On top of a patrol robot, a square mast comes up through the cover, just behind a lidar. This part hides the mast's foot and shelters the lidar from drips. Measure from the mast's axis and the cover's level crown. The mast is 106 mm square, and a 108 mm collar on it must pass when the part is lowered on. A limit switch on the mast's rear face stands 5 mm proud, up to 202 mm high, and should be hidden. The lidar, 103 across, has its axis 128 mm ahead and its top 11 mm up; its view, which ends 5 mm below the crown, must stay free. Two cleats on the cover, abreast of the mast, have outer faces 77.5 mm from the axis that lean in by 5.3°, with pilot holes for 2.9 mm screws 8 mm up. The crown is level to 84 mm behind the axis. Indoors; 100 a year.

The part is 210 mm tall on a foot of 160 x 148 mm. A formed sheet would thin far too much over that depth, so it is moulded in ABS, 2.5 mm thick. For 100 a year the tool must be cheap: aluminium, opening straight up and down, without slides.

That decides the shape. The sides and rear lean by 5.3°, as the cleats do, and the front by 2°. The visor is hollow and open below. A front wall under it would trap the core, so the wall is left out there over 142 mm, with edges that lean by 3.8°.

The visor's rim lies 3 mm above the lidar's top and reaches 23.5 mm beyond its front. Its roof falls forward by 20°, so drips run off ahead of the lidar. The top stands above the limit switch, with a 109 mm square mouth that just passes the collar. The two screw holes are drilled afterwards, since moulding them would need slides.

CAD program (CadQuery, mm):

```python
"""Shroud, drawn in its place on the robot: the front is -y, the mast's axis stands at x = 0, y = -44, and the top of the cover's crown lies at z = 482."""

from math import cos, radians, sin
import cadquery as cq

COVER_T = 3
COVER_CROWN = 479
MAST_Y = -44
SHROUD_ROWS = [(COVER_CROWN + COVER_T, 160, -112, 36, 14), (692, 121, -104.5, 16.5, 9)]  # z, width, front, rear, corner radius
SHROUD_T, VISOR_Z, VISOR_TIP, VISOR_SLOPE = 2.5, 496, (-246, 508), 20
VISOR_FOOT = [(70, -100), (70, -150), (63, -205), (38, -247)]
VISOR_TOP = [(66, -100), (63, -150), (55, -203), (36, -245)]
SHROUD_MOUTH, SHROUD_HOLE, VISOR_GAP, VISOR_BLEND = 109, 3.2, 142, 1.5
SHROUD_SCREW_Z = 8

SHROUD_SLOPE = (SHROUD_ROWS[0][1] - SHROUD_ROWS[1][1]) / 2 / (SHROUD_ROWS[1][0] - SHROUD_ROWS[0][0])
CLEAT_SEATS = [
    cq.Plane(
        origin=(side * SHROUD_ROWS[0][1] / 2, MAST_Y, SHROUD_ROWS[0][0]),
        xDir=(0, side, 0),
        normal=(side, 0, SHROUD_SLOPE),
    )
    for side in (1, -1)
]


def both_sides(half):
    return half + [(-x, y) for x, y in reversed(half) if x]


def shroud_form(inset):
    sections = [
        cq.Sketch()
        .rect(w - 2 * inset, rear - front - 2 * inset)
        .vertices()
        .fillet(r - inset)
        .moved(cq.Location((0, (front + rear) / 2, z)))
        for z, w, front, rear, r in SHROUD_ROWS
    ]
    form = cq.Workplane("XY").placeSketch(*sections).loft(ruled=True)
    if inset:
        above = cq.Workplane("XY", origin=(0, 0, SHROUD_ROWS[1][0] - inset)).rect(400, 400).extrude(inset + 5)
        form = form.cut(above)
    return form.faces(">Z").edges().fillet(max(3 - inset, 1))


def visor_form(inset):
    slope = radians(VISOR_SLOPE)
    foot = cq.Plane(origin=(0, 0, VISOR_Z), xDir=(1, 0, 0), normal=(0, 0, 1))
    roof = cq.Plane(
        origin=(0, VISOR_TIP[0], VISOR_TIP[1] - inset),
        xDir=(1, 0, 0),
        normal=(0, -sin(slope), cos(slope)),
    )
    top = [(x, (y - VISOR_TIP[0]) / cos(slope)) for x, y in VISOR_TOP]
    wires = []
    for plane, outline in ((foot, VISOR_FOOT), (roof, top)):
        side = [(x - inset, y + inset * k / 3) for k, (x, y) in enumerate(outline)]
        other = [(-x, y) for x, y in reversed(side)]
        wires.append(
            cq.Workplane(plane)
            .spline(side)
            .lineTo(*other[0])
            .spline(other[1:], includeCurrent=True)
            .close()
            .val()
        )
    return (
        cq.Workplane(obj=cq.Solid.makeLoft(wires, True))
        .edges()
        .filter(lambda e: e.Center().z > VISOR_Z + 1 and e.Center().y < VISOR_FOOT[1][1])
        .fillet(6 - inset)
    )


def visored_form(inset):
    """Shroud and visor, blended where they meet."""
    seam = cq.selectors.BoxSelector(
        (-SHROUD_ROWS[0][1] / 2, SHROUD_ROWS[0][2] - 1, VISOR_Z + 1),
        (SHROUD_ROWS[0][1] / 2, VISOR_FOOT[0][1], VISOR_Z + 80),
    )
    return shroud_form(inset).union(visor_form(inset)).edges(seam).fillet(VISOR_BLEND + inset)


def sight_gap(reach=1):
    """The shroud's front wall is open under the visor."""
    return (
        cq.Workplane("XZ", origin=(0, VISOR_FOOT[0][1], 0))
        .polyline(both_sides([(VISOR_GAP / 2 + 1, SHROUD_ROWS[0][0] - 1), (VISOR_GAP / 2, VISOR_Z)]))
        .close()
        .extrude(reach - SHROUD_ROWS[0][2] + VISOR_FOOT[0][1])
    )


def shroud_moulding():
    top = SHROUD_ROWS[1][0]
    mouth = (
        cq.Workplane("XY", origin=(0, MAST_Y, top - SHROUD_T - 0.1))
        .rect(SHROUD_MOUTH, SHROUD_MOUTH)
        .extrude(SHROUD_T + 0.1)
        .edges("|Z")
        .fillet(5)
    )
    return visored_form(0).cut(visored_form(SHROUD_T)).cut(sight_gap()).cut(mouth)


shroud = shroud_moulding()
for seat in CLEAT_SEATS:
    shroud = shroud.cut(
        cq.Workplane(seat)
        .workplane(offset=-SHROUD_T - 1)
        .center(0, SHROUD_SCREW_Z)
        .circle(SHROUD_HOLE / 2)
        .extrude(SHROUD_T + 2)
    )

result = shroud
```
